Under the hollow arm of a blasting robot is an opening, 250 mm long and 104 mm wide, through which fitters reach the elbow's motor and plug. This piece closes it against grit from below, while slight air pressure inside helps to keep dust out. The arm's bottom is a flat 6 mm plate, 144 mm wide, with ten M5 threads around the opening: from its centre they lie 61 mm to each side at ±45 and ±135 mm along the arm, and on the centreline at ±135 mm; one hatch is needed for each of 20 machines a year.

Nothing loads this cover but its own weight, slight air pressure and stray grit, so a flat plate is enough. It is laser-cut from 3 mm S235. That is stiff enough to hold a bead of liquid gasket closed between screws 90 mm apart, and light enough to hold overhead with one hand.

The plate is 290 × 140 mm. It laps the opening by 20 mm at the ends and 18 mm at the sides, which gives the gasket an unbroken land with the screws in it. At 140 mm it also stays 2 mm inside each edge of the bottom plate. That does not clear a weld bead on the outside of those edges, which spreads 3 mm or more onto the plate: any such bead must be ground flush along the hatch before it is fitted, or the hatch rides on it and the gasket gapes.

The ten holes are 5.5 mm, so the hatch drops over the M5 threads without fitting. The corners are rounded to 5 mm.

The model, in OpenSCAD:

```openscad
// Arm hatch. x runs along the arm from the shoulder's pivot, so the middle of the opening is at x = 615, y = 0; z = 0 is the hatch's underside.

$fn = 96;

eps = 0.01;

CLEAR_5 = 5.5;
ARM_COVER_T = 3;
HATCH = [470, 760, -70, 70];  // under the arm, for the elbow's servo
HATCH_RADIUS = 5;
HATCH_SCREWS = concat(
    [for (u = [480, 570, 660, 750], w = [-61, 61]) [u, w]],
    [[480, 0], [750, 0]]
);

module oblong(x0, x1, y0, y1, radius = 0) {
    translate([x0 + radius, y0 + radius])
        offset(r = radius)
            square([x1 - x0 - 2 * radius, y1 - y0 - 2 * radius]);
}

module holes(points, diameter, depth) {
    for (p = points)
        translate([p[0], p[1], -eps])
            cylinder(d = diameter, h = depth + 2 * eps);
}

difference() {
    linear_extrude(ARM_COVER_T)
        oblong(HATCH[0], HATCH[1], HATCH[2], HATCH[3], HATCH_RADIUS);
    holes(HATCH_SCREWS, CLEAR_5, ARM_COVER_T);
}
```
